Top half of a toy aircraft's body, 30,000 a year. Datum: floor at the toy's centre; x across, y to the nose, z up, mm. It meets the lower half at z 31: a hull 103 wide, y −73 to 75.5, and four rings, 85 outside, 62.5 inside, at (±82.5, ±87.5), on diagonal arms. The lower lip is 0.6 high, 1 inside the outline. Screws 2.9 × 9.5 rise through 1.7 floors at (±47.5, ±55.4), under-head z 26.6, and (±110.3, ±111.7), z 25.6. Sockets of 3.4 bore open at (±44, −34). A tub 62 × 92, corner radius 12, centred on y 5, passes through the top; its flange lies at z 40.5. The cabin stands at z 42 with 150 N on it. Its hooks, 7 wide, 1.5 thick, with 1.3 barbs catching at z 40.2, enter at (±33, −53.5), (±44, 27.5), (±42, 39).

Hull, arms and rings form one open shell, so a single PP injection moulding with 1.5 mm walls does it all.

- **Seam:** a rebate 0.9 mm high clears the lip by 0.3 mm. Two 2.9 mm pins find the sockets first.
- **Screws:** bosses reach down to the lower floors, which leaves 9.5 − 1.7 = 7.8 mm of screw in each 2.3 mm pilot. Gussets brace them along the arms and across the rings.
- **Tub:** the opening is 62.6 × 92.6 mm, 0.3 mm clear all round, with a lead-in on its underside.
- **Hooks:** leg and barb need 2.8 mm to pass, so the slots are 3.1 mm deep and 7.6 mm long. Once the leg springs back, 1.2 mm of barb lies under the deck.
- **Cabin load:** slots weaken the deck near its front corners. A rib between each pair of front slots ties the deck to the skirt there.

The part in CadQuery (millimetres):

```python
"""Upper shell."""

import math
import cadquery as cq

WIDTH, LENGTH = 250, 260
WALL = 1.5
DRAFT = 1
RIB, RIB_DRAFT = 1.1, 0.5
PLAY = 0.1
GAP = 0.3  # between mouldings that nest in each other
BELLY, SEAM, DECK = 7, 31, 42  # heights above the floor
CORNERS = [(-1, -1), (1, -1), (1, 1), (-1, 1)]
HULL_RIM = [(0, -73), (16, -72.5), (31, -69.5), (43, -57), (50, -33), (51.5, -2), (48.5, 31), (42.5, 53), (32, 68), (17, 74.5), (0, 75.5)]
BELLY_FLAT = [(0, -55), (14, -55), (26, -54), (34, -47), (38.5, -30), (38, 0), (36.5, 28), (31.5, 48), (24, 59), (13, 62), (0, 62.5)]
BILGE = [(0, 0), (0.15, 0.02), (0.3, 0.08), (0.48, 0.2), (0.68, 0.41), (0.87, 0.69), (1, 1)]
DECK_RIM = [(0, -72), (16, -71.5), (30.5, -68.5), (42, -56.5), (49, -33), (50.5, -2), (47.5, 31), (42, 52.5), (31.5, 67), (17, 72.5), (0, 73.5)]
DECK_EDGE_R, LIP, LIP_HEIGHT = 1, 0.5, 0.6
KNEE_X, KNEE_Y, KNEE_LENGTH = 42, 33.2, 14
RING_OUTSIDE, RING_INSIDE = 85, 62.5
RING_R, RING_HALF = (RING_OUTSIDE + RING_INSIDE) / 4, (RING_OUTSIDE - RING_INSIDE) / 4
RING_X, RING_Y = (WIDTH - RING_OUTSIDE) / 2, (LENGTH - RING_OUTSIDE) / 2
RING_DEPTH = 8.3  # of each half
ARM_ANGLE = 42.5
ARM_ROWS = [(37.5, 6.2, 5.4, 7.4), (67, 20, 11, 7.4)]  # from the ring's centre, half width, then depths below and above the seam
RING_BLEND, HULL_BLEND = 6, 2.5
ARM_RIB = 30
RIM_SCREW_ANGLE, ARM_SCREW_REACH = 41, 47.5
RIM_SEAT, ARM_SEAT = SEAM - 5.4, SEAM - 4.4
CLEARANCE, PILOT, BOSS_D, BOSS_FLOOR = 3.2, 2.3, 6.2, 1.7
PIN_D = 2.9
PIN_X, PIN_Y, PIN_FOOT = 44, -34, SEAM - 7  # the upper shell's two locating pins
CABIN_FOOT = [(0, -68), (15, -66.5), (29, -59), (39, -42), (43.5, -15), (44.5, 10), (44, 32), (41.5, 54), (33, 67.5), (19, 72), (0, 72.5)]
CABIN_TOP = [(0, -14), (6, -13.5), (12, -12), (17, -7), (20, 2), (21, 12), (20.5, 22), (19, 31), (15, 38), (8, 41), (0, 41.5)]
CABIN_FLANK = [(0, 0), (0.2, 0.025), (0.43, 0.11), (0.66, 0.26), (0.86, 0.48), (0.965, 0.73), (1, 1)]
ROOF = 104
SCREEN_INSET = WALL + GAP  # under a child's weight the roof closes this gap and bears on the windscreen
FRAME_HOOKS, SCREEN_HOOKS = [(33, -53.5), (44, 27.5)], [(42, 39)]
HOOK_WIDTH = 7
HOOK_PROUD = 0.2
HOOK_BARB = 1.3
HOOK_SLOT = WALL + HOOK_BARB + GAP
TUB_Y = 5
TUB_SIZE = (62, 92)
TUB_R = 12
DECK_LEAD_IN = 0.5
PINS = [(-PIN_X, PIN_Y), (PIN_X, PIN_Y)]


def on_rings(reach, angle):
    """Four places at a reach and an angle from the rings' centres, mirrored side to side and end to end; x points along the reach."""
    x, y = math.cos(math.radians(angle)), math.sin(math.radians(angle))
    return [
        cq.Location((sx * (RING_X + reach * x), sy * (RING_Y + reach * y), 0), (0, 0, 1), math.degrees(math.atan2(sy * y, sx * x)))
        for sx, sy in CORNERS
    ]


ARMS = on_rings(0, 180 + ARM_ANGLE)
ARM_SCREWS = on_rings(ARM_SCREW_REACH, 180 + ARM_ANGLE)
RIM_SCREWS = on_rings(RING_R, RIM_SCREW_ANGLE)
SCREWS = ARM_SCREWS + RIM_SCREWS


def whole(half):
    """A half outline and its mirror image, as one loop of points."""
    return [cq.Vector(x, y, 0) for x, y in half + [(-x, y) for x, y in half[-2:0:-1]]]


def loop(points, like):
    """A closed spline through the points, paced like another loop so that lofts don't twist."""
    knots = [0]
    for a, b in zip(like, like[1:] + like[:1]):
        knots.append(knots[-1] + (b - a).Length)
    start = (points[1] - points[-1]) * (1 / (2 * knots[1]))
    edge = cq.Edge.makeSpline(points + points[:1], tangents=[start, start], parameters=knots, scale=False)
    return cq.Wire.assembleEdges([edge])


def headings(points):
    """The direction of a loop at each of its points."""
    return [((b - p).normalized() + (p - a).normalized()).normalized() for a, p, b in zip(points[-1:] + points, points, points[1:] + points[:1])]


def bowl(flat, z_flat, rim, z_rim, flank, inset):
    """A smooth solid from a flat outline to a rim; inset moves its skin inward, square to itself."""
    flat, rim, way = whole(flat), whole(rim), math.copysign(1, z_rim - z_flat)
    rows = [[a + (b - a) * out + cq.Vector(0, 0, z_flat + (z_rim - z_flat) * up) for a, b in zip(flat, rim)] for out, up in flank]
    levels = [[p + cq.Vector(0, 0, way * inset) for p in rows[0]]]
    for before, row, after in zip(rows, rows[1:], rows[2:] + [None]):
        climbs = [(p - before[k]).normalized() + ((after[k] - p).normalized() if after else cq.Vector(0, 0, 0)) for k, p in enumerate(row)]
        moved = [p + climb.cross(along).normalized() * (way * inset) for p, climb, along in zip(row, climbs, headings(row))]
        z = sum(p.z for p in moved) / len(moved) if after else z_rim
        levels.append([p + climb * ((z - p.z) / climb.z) for p, climb in zip(moved, climbs)])
    return cq.Solid.makeLoft([loop(level, rim) for level in levels])


def peg(d, z0, z1, draft=DRAFT):
    """A round peg that is d across at z0 and narrows toward z1 (widens, with a negative draft)."""
    height = abs(z1 - z0)
    end_r = d / 2 - height * math.tan(math.radians(draft))
    return cq.Solid.makeCone(d / 2, end_r, height, cq.Vector(0, 0, z0), cq.Vector(0, 0, z1 - z0))


def rib(length):
    """A rib along x that hangs from the deck and ends a wall's thickness above the seam."""
    return cq.Workplane("YX", origin=(0, 0, DECK)).rect(RIB, length).extrude(DECK - SEAM - WALL, taper=RIB_DRAFT).val()


def wing(upper, inset):
    """One half of a ring and its arm, blended together; the arm points along x and the half hangs below z = 0."""
    ring = (
        cq.Workplane("XZ")
        .moveTo(-RING_R, 0)
        .ellipse(RING_HALF - inset, RING_DEPTH - inset)
        .revolve(360, (0, 0, 0), (0, 1, 0))
    )
    sections = []
    for reach, half, below, above in ARM_ROWS:
        across, depth = half - 1.1 * inset, (above if upper else below) - inset
        section = cq.Workplane("YZ", origin=(reach, 0, 0)).moveTo(-across, 0).ellipseArc(across, depth, 180, 360).close()
        sections.append(section.val())
    upper_half = cq.Workplane("XY").box(200, 200, 20, centered=(True, True, False))
    return (
        ring.union(cq.Solid.makeLoft(sections))
        .cut(upper_half)
        .edges("%BSPLINE")
        .filter(lambda edge: RING_R < edge.Center().x < RING_OUTSIDE / 2 and edge.Center().z < -1)
        .fillet(RING_BLEND + inset)
        .val()
    )


def deck(inset):
    """The upper hull: a low skirt that rounds over into the deck."""
    rim, top, up = whole(HULL_RIM), whole(DECK_RIM), cq.Vector(0, 0, 1)
    sections = []
    for z, share in ((SEAM, 0), ((SEAM + DECK - inset) / 2, 0.3), (DECK - inset, 1)):
        points = [a + (b - a) * share + up.cross(along) * inset + up * z for a, b, along in zip(rim, top, headings(rim))]
        sections.append(loop(points, rim))
    return cq.Solid.makeLoft(sections)


def airframe(upper, inset):
    """Hull, arms and rings of one shell as a solid; with the wall as inset, the room inside it."""
    hull = deck(inset) if upper else bowl(BELLY_FLAT, BELLY, HULL_RIM, SEAM, BILGE, inset)
    half = wing(upper, inset).moved(cq.Location((0, 0, SEAM), (1, 0, 0), 180 if upper else 0))
    body = cq.Workplane(obj=hull).union(cq.Workplane().newObject([half.moved(place) for place in ARMS]))
    flank = max(body.faces("%BSPLINE").vals(), key=lambda face: face.Area())
    creases = [edge for edge in flank.outerWire().Edges() if edge.BoundingBox().zlen > 2 and abs(edge.Center().x) > 20]
    body = body.newObject(creases).fillet(HULL_BLEND + (0 if upper else inset))
    if upper and not inset:
        body = body.faces(">Z").edges().fillet(DECK_EDGE_R)
    return body


def knit(large, small, z):
    """Two solids that end at the height z, sewn together there: a step if they lie on either side, a shell if one is the room in the other."""
    skins, ends = [], []
    for body in (large, small):
        for face in body.faces().vals():
            (ends if abs(face.Center().z - z) < 0.01 else skins).append(face)
    step = ends[0].cut(*ends[1:]).Faces()
    return cq.Workplane(obj=cq.Solid.makeSolid(cq.Shell.makeShell(skins + step)).fix())


def lip(inset, height):
    """The lower shell's outline at an inset, raised from the seam."""
    outline = airframe(False, inset).faces(">Z").val()
    return cq.Workplane(obj=cq.Solid.extrudeLinear(outline, cq.Vector(0, 0, height)))


def nearest(edge, point):
    """The place on an edge that is nearest to a point, as a share of the edge's length."""
    share = min((k / 100 for k in range(100)), key=lambda s: (edge.positionAt(s) - point).Length)
    for _ in range(20):
        share += (point - edge.positionAt(share)).dot(edge.tangentAt(share)) / edge.Length()
    return share


def hook_places(points, inset):
    """The places on the foot of the cabin's wall that are nearest to these points, on both sides, with x pointing outward."""
    cabin = bowl(CABIN_TOP, ROOF, CABIN_FOOT, DECK, CABIN_FLANK, inset)
    foot = cq.Workplane(obj=cabin).faces("<Z").edges().val()
    places = []
    for x, y in points:
        for side in (1, -1):
            share = nearest(foot, cq.Vector(side * x, y, DECK))
            out = foot.tangentAt(share).cross(cq.Vector(0, 0, 1))
            if out.x * side < 0:
                out = out * -1
            places.append(cq.Location(cq.Plane(foot.positionAt(share), out, cq.Vector(0, 0, 1))))
    return places


def tub_opening(grow, height, draft):
    """The tub's outline grown all round, raised from the deck's underside."""
    outline = cq.Sketch().rect(TUB_SIZE[0] + 2 * grow, TUB_SIZE[1] + 2 * grow).vertices().fillet(TUB_R + grow)
    return cq.Workplane("XY", origin=(0, TUB_Y, DECK - WALL)).placeSketch(outline).extrude(height, taper=draft)


def hook_slots(flare):
    """The slots for the cabin's hooks, wider by the flare at the deck's underside."""
    slot = (
        cq.Workplane("XY", origin=(HOOK_PROUD + PLAY - HOOK_SLOT / 2, 0, -WALL))
        .rect(HOOK_SLOT + 2 * flare, HOOK_WIDTH + 2 * GAP + 2 * flare)
        .extrude(WALL, taper=DRAFT)
        .val()
    )
    places = hook_places(FRAME_HOOKS, 0) + hook_places(SCREEN_HOOKS, SCREEN_INSET)
    return cq.Workplane().newObject([slot.moved(place) for place in places])


def pin(foot):
    """A locating pin that hangs from the level of the deck's underside."""
    return cq.Workplane(obj=peg(PIN_D, foot, DECK - WALL, -RIB_DRAFT)).edges("<Z").chamfer(0.5).val()


def pilot_hole(seat, top):
    """The hole in which a screw forms its thread, with a lead-in; the seat is under the screw's head."""
    foot = seat + BOSS_FLOOR
    return peg(PILOT, foot, top, RIB_DRAFT).fuse(peg(CLEARANCE, foot, foot + 0.6, 45))


rebate = LIP_HEIGHT + GAP
below_rebate = cq.Workplane("XY").box(2 * WIDTH, 2 * LENGTH, SEAM + rebate, centered=(True, True, False))
above_rebate = airframe(True, WALL).cut(below_rebate)
room = knit(lip(WALL - LIP - GAP, rebate), above_rebate, SEAM + rebate)
# Screw bosses, with gussets along each arm and across each ring
bosses = [peg(BOSS_D, SEAM, DECK, -RIB_DRAFT).moved(place) for place in SCREWS]
gussets = [rib(ARM_RIB).moved(place) for place in ARM_SCREWS]
gussets += [rib(2 * RING_HALF).moved(place) for place in RIM_SCREWS]
# Knees tie the deck to its skirt between the front hooks, where a child's weight comes down
gussets += [rib(KNEE_LENGTH).moved(cq.Location((side * KNEE_X, KNEE_Y, 0))) for side in (-1, 1)]
room = room.cut(cq.Workplane().newObject(bosses)).cut(cq.Workplane().newObject(gussets))

shell = knit(airframe(True, 0), room, SEAM)
# The bosses go on down to the lower shell's floors, and two pins into its sockets
feet = [peg(BOSS_D - 0.2, SEAM, ARM_SEAT + BOSS_FLOOR).moved(place) for place in ARM_SCREWS]
feet += [peg(BOSS_D - 0.2, SEAM, RIM_SEAT + BOSS_FLOOR).moved(place) for place in RIM_SCREWS]
pins = [pin(PIN_FOOT).moved(cq.Location((x, y, 0))) for x, y in PINS]
shell = shell.union(cq.Workplane().newObject(feet + pins))
pilots = [pilot_hole(ARM_SEAT, SEAM + ARM_ROWS[0][-1] - WALL).moved(place) for place in ARM_SCREWS]
pilots += [pilot_hole(RIM_SEAT, SEAM + RING_DEPTH - WALL).moved(place) for place in RIM_SCREWS]
shell = shell.cut(cq.Workplane().newObject(pilots))
flare = WALL * math.tan(math.radians(DRAFT))
shell = shell.cut(tub_opening(GAP + flare, WALL, DRAFT)).cut(hook_slots(flare))
# The cockpit's opening has a lead-in for the tub
shell = shell.cut(tub_opening(GAP + DECK_LEAD_IN, 2 * DECK_LEAD_IN, 45))

result = shell
```
